We need the left-hand support for the tilt pin of a crane-hung slab lifter, 500 a year. Take the pin's axis as zero.

The plate joins a square tube, 60 × 60 with a 5 mm wall and 8 mm outer corners. The tube's end is 70 above the pin and its middle 22 in front of it. The plate's outer face lies flush with the tube's side, which has two 16 mm holes for welding, at heights 92 and 118.

A flanged bush carries the 30 mm pin: 34 mm outside, 14 long behind its 2 mm flange, which lies on the outer face. The moving frame turns 0.5 mm beyond that flange. Hoses pass on the inside, so keep 12 mm free beside the tube's middle.

Worst load at the pin is about 14 kN, in any direction in the plate's plane, while the frame swings slowly through 90 degrees.

A flat plate can run straight from the bush into the tube, so it is cut by laser from 15 mm S355. That thickness houses the bush's 14 mm and leaves 15 mm free beside the tube's middle.

The lug has a radius of 30 round the 34 mm seat. Its net section is 2 × 13 × 15 = 390 mm², so 14 kN gives 36 MPa.

Above the shoulders a tongue rises to 135, past both weld holes. It is 44 mm wide, the flat between the tube's corner radii, and milled to 10 mm so that it lies against the inside of the 5 mm wall. The milling starts 5 mm below the tube's end and leaves a groove there to be welded full. Chamfers of 3 mm lead the tongue in.

The seat is bored after welding, in line with the opposite one. A small flare at its mouth clears the bend of the bush's flange.

CAD program (build123d, mm):

```python
"""Left fork plate. The pin's axis is z, x points to the rear and y up; the finished plate is mirrored, so its outer face lies underneath, on z = 0."""

from math import acos, atan2, cos, degrees, hypot, radians, sin
from build123d import *

PIN_BEHIND = 22  # the pin lies behind the middle of the mast, which is the square tube
MAST, MAST_WALL, MAST_R = 60, 5, 8
MAST_FROM = 70
FORK_T, FORK_R, FORK_SHOULDER, WELD_GROOVE = 15, 30, 35, 5  # the groove under the mast's side wall is welded full, against the tongue
TONGUE_W = MAST - 2 * MAST_R
TONGUE_TO = 135
BUSH_OD = 34
BUSH_T = 2
UP = (Align.CENTER, Align.CENTER, Align.MIN)
CUT = Mode.SUBTRACT


def polar(r, angle, centre=(0, 0)):
    return (centre[0] + r * cos(radians(angle)), centre[1] + r * sin(radians(angle)))


def touch(point, centre, r, side):
    """Where a line from the point touches the circle."""
    dx, dy = point[0] - centre[0], point[1] - centre[1]
    return polar(r, degrees(atan2(dy, dx) + side * acos(r / hypot(dx, dy))), centre)


def boss(d, z0, z1, places=((0, 0),), mode=Mode.ADD):
    with Locations(*[(x, y, z0) for x, y in places]):
        Cylinder(d / 2, z1 - z0, align=UP, mode=mode)


def bore(d, z0, z1, places=((0, 0),)):
    boss(d, z0, z1, places, CUT)


def block(xs, ys, zs, r=0, mode=Mode.ADD):
    with BuildSketch(Plane.XY.offset(zs[0])) as outline:
        with Locations((sum(xs) / 2, sum(ys) / 2)):
            RectangleRounded(xs[1] - xs[0], ys[1] - ys[0], r) if r else Rectangle(xs[1] - xs[0], ys[1] - ys[0])
    extrude(outline.sketch, zs[1] - zs[0], mode=mode)


def turn(profile, mode=Mode.ADD):
    """Revolves a profile of (radius, z) about the z axis."""
    with BuildSketch(Plane.XZ) as half:
        Polygon(*profile, align=None)
    revolve(half.sketch, Axis.Z, mode=mode)


FORK_CORNERS = {way: (way * FORK_SHOULDER - PIN_BEHIND, MAST_FROM) for way in (-1, 1)}  # front and rear, from the pin
FORK_TANGENTS = {way: touch(corner, (0, 0), FORK_R, -way) for way, corner in FORK_CORNERS.items()}


def fork_outline():
    """A lug round the pin, two shoulders for the mast's end, and the tongue."""
    front, rear = (way * TONGUE_W / 2 - PIN_BEHIND for way in (-1, 1))
    with BuildSketch() as outline:
        with BuildLine():
            Polyline(FORK_TANGENTS[-1], FORK_CORNERS[-1], (front, MAST_FROM), (front, TONGUE_TO), (rear, TONGUE_TO), (rear, MAST_FROM), FORK_CORNERS[1], FORK_TANGENTS[1])
            ThreePointArc(FORK_TANGENTS[1], (0, -FORK_R), FORK_TANGENTS[-1])
        make_face()
        chamfer(outline.vertices().group_by(Axis.Y)[-1], 3)
    return outline.sketch


def fork_plate():
    """The outer face is on top."""
    with BuildPart() as plate:
        extrude(fork_outline(), FORK_T)
        block((-2 * MAST, 2 * MAST), (MAST_FROM - WELD_GROOVE, TONGUE_TO), (FORK_T - MAST_WALL, FORK_T), mode=CUT)
        bore(BUSH_OD, 0, FORK_T)
        turn([(0, FORK_T - BUSH_T), (BUSH_OD / 2, FORK_T - BUSH_T), (BUSH_OD / 2 + BUSH_T, FORK_T), (0, FORK_T)], CUT)  # clears the bend of the bush's flange
    return plate.part


with BuildPart() as plate:
    add(fork_plate())
    mirror(about=Plane.XY.offset(FORK_T / 2), mode=Mode.REPLACE)

result = plate.part
```
